Needed: an outer covering for the top of a fan coil's back panel, where the steel may sweat. Inside, the cold coil presses into the foam lining along a line at z = 562, so the insulation is thinnest there. Datum: the case's lower left corner, x along the back, z up.

- The case is 1,140 mm wide.
- The panel is flat up to z = 607.4, where it bends forward.
- Keyholes for the wall screws reach up to z = 500 and stay open.
- The unit hangs 4 mm off the wall, and the covering must not touch the wall.
- 4,000 a year, fitted by hand.

The weak line is at z = 562, so the strip runs from z = 560 up to 607.4, where the flat steel ends. Going over the bend would invite the edge to peel. The keyholes finish 60 mm lower and need no cut-outs.

It is plain self-adhesive felt, 1 mm thick, which leaves 3 mm of air to the wall. At 1,140 x 47.4 mm it covers the full width of the case. With no holes it is the simplest possible cut for a steel-rule die.

The lower edge lies only 2 mm below the coil's contact line, so it has to be stuck on from the top bend downward, not by eye.

CAD program (OpenSCAD, mm):

```openscad
// Back felt.

$fn = 96;

W = 1140;
D = 200;
H = 610;
SKIN = 0.8;
T = 1;
FELT = 1;
BACK_FELT_Z = 560;

translate([0, D, BACK_FELT_Z])
    cube([W, FELT, H - T - 2 * SKIN - BACK_FELT_Z]);
```
